- A propeller turns round a fixed aircraft boom. This piece joins its four blade holders to the tubular hub.
- Datum: the propeller axis, and the hub's rear face as z 0, with z aft.
- Hub: bore 51.97 mm, six tapped M3 holes on a 58.5 mm circle. A bearing in the bore ends at z -3.5.
- Inside, a 47 mm nut on the fixed spindle reaches z 10.5. A fixed tube of 41 mm lies behind it.
- Pod and boom are 90 mm across. Their ends stand at z -1 and z 33, and the outside should run flush.
- Blade holders: 22 mm round feet, 90° apart at z 16, each with a central M5 screw and a 2 mm dowel 7 mm off centre toward the hub, at z 9.
- Each blade with its holder pulls about 2,200 N outward at 5,840 rpm. Peak torque is 4 N m, thrust about 90 N.
- Dusty air.
- Quantity: 50 a year.

Blade pull sets the design: 2,200 N on an M5 screw is 155 MPa in the screw, and its thread needs depth in strong metal. I turn the ring from 7075-T6, then mill the blade seats.

It is 90 mm across and 32 long, which leaves a 1 mm gap to pod and boom. A 51.93 mm spigot, 3 mm long, centres it in the hub. A 3 mm web takes the six M3 screws, and its 48.5 mm bore clears the nut.

Behind the web the bore opens to 70 mm. Each blade seat is a flat at 43.5 mm radius, so the M5 thread has 8.5 mm of metal. At 11 mm off centre the ring's surface is still at 43.6 mm, so the whole 22 mm foot bears. A blind 2 mm hole takes each dowel.

Between the seats the wall ties each blade to the next with 2,200 / (2 sin 45°) = 1,560 N. Four curved pockets thin it to 3 mm over 29 mm of length, so that is 18 MPa. Bending, reckoned as in an even hoop, adds about 155 MPa, and 7075-T6 yields above 400 MPa. The ring is anodised against wear from dust.

The model, in CadQuery:

```python
"""Hub ring."""

import math
import cadquery as cq

BOOM_D = 90
CLEAR = {2: 2.3, 2.2: 2.5, 2.9: 3.2, 3: 3.4, 4: 4.5, 5: 5.5}  # clearance holes by screw size
RING_L = 32
BLADES = 4
BEARING = (40, 52, 7)  # the hub's bearing, 6808: bore, outside, width
HUB_SEAT = BEARING[1] - 0.03  # the hub's bore, a press fit on its bearing
HUB_PCD = 58.5
HUB_SCREWS = 6
SPIGOT_L = 3
SPIGOT_BORE = 48.5
RING_WEB, RING_BORE, RELIEF_W, RELIEF_R, RELIEF_ARC = 3, 70, 12.4, 35.8, 48
YOKE_R = 43.5
YOKE_D = 22
YOKE_BASE = 9
DOWEL_D, DOWEL_L, DOWEL_Y = 2, 6, 7  # clocks the yoke


def sin(a):
    return math.sin(math.radians(a))


def cos(a):
    return math.cos(math.radians(a))


def steps(z, *lengths, edge=0.5, bore=False):
    """A turned profile (diameter, z) from (diameter, up to z) pairs, with its outside corners chamfered."""
    way, points = (1 if bore else -1), []
    for k, (d, end) in enumerate(lengths):
        room = [way * (lengths[j][0] - d) / 2 if 0 <= j < len(lengths) else 2 * edge for j in (k - 1, k + 1)]
        a, b = (min(edge, r / 2) for r in room)
        points += [(d + way * 2 * a, z), (d, z + a)] if a > 0 else [(d, z)]
        points += [(d, end - b), (d + way * 2 * b, end)] if b > 0 else [(d, end)]
        z = end
    return points


SPIGOT_D = HUB_SEAT - 0.04
RING_OUT = steps(-SPIGOT_L, (SPIGOT_D, 0), (BOOM_D, RING_L), edge=0.4)
RING_IN = steps(-SPIGOT_L, (SPIGOT_BORE, RING_WEB), (RING_BORE, RING_L), edge=0.3, bore=True)


def ring_relief():
    """An arc-shaped slot with round ends, centred on +x."""
    a, w = RELIEF_ARC / 2, RELIEF_W / 2
    inner, outer = RELIEF_R - w, RELIEF_R + w
    tip_x, tip_y = RELIEF_R * cos(a) - w * sin(a), RELIEF_R * sin(a) + w * cos(a)
    return (
        cq.Workplane("XY", origin=(0, 0, RING_WEB))
        .moveTo(outer * cos(a), -outer * sin(a))
        .threePointArc((outer, 0), (outer * cos(a), outer * sin(a)))
        .threePointArc((tip_x, tip_y), (inner * cos(a), inner * sin(a)))
        .threePointArc((inner, 0), (inner * cos(a), -inner * sin(a)))
        .threePointArc((tip_x, -tip_y), (outer * cos(a), -outer * sin(a)))
        .close()
        .extrude(RING_L)
    )


def yoke_seat():
    """The pilot, centre hole and dowel hole of the yoke on +x."""
    seat = cq.Workplane("YZ", origin=(YOKE_R, 0, RING_L / 2))
    pilot = seat.circle(YOKE_D / 2).extrude(5)  # pilots for the yokes
    centre = seat.circle(2.5).extrude(-YOKE_BASE)
    depth = DOWEL_L / 2 + 1
    dowel = (
        cq.Workplane("XZ", origin=(YOKE_R, 0, RING_L / 2 - DOWEL_Y))
        .polyline([(0, 0), (-depth - 0.3 * DOWEL_D, 0), (-depth, DOWEL_D / 2), (0, DOWEL_D / 2)])
        .close()
        .revolve(360, (0, 0), (1, 0))
    )
    return pilot.union(centre).union(dowel)


ring = (
    cq.Workplane("XZ")
    .polyline([(d / 2, z) for d, z in RING_IN[::-1] + RING_OUT])
    .close()
    .revolve(360, (0, 0), (0, 1))
)

relief = ring_relief()
for k in range(BLADES):
    ring = ring.cut(relief.rotate((0, 0, 0), (0, 0, 1), (k + 0.5) * 360 / BLADES))

ring = ring.cut(
    cq.Workplane("XY")
    .polarArray(HUB_PCD / 2, 0, 360, HUB_SCREWS)
    .circle(CLEAR[3] / 2)
    .extrude(RING_L)
)

seat = yoke_seat()
for k in range(BLADES):
    ring = ring.cut(seat.rotate((0, 0, 0), (0, 0, 1), 360 * k / BLADES))

result = ring
```
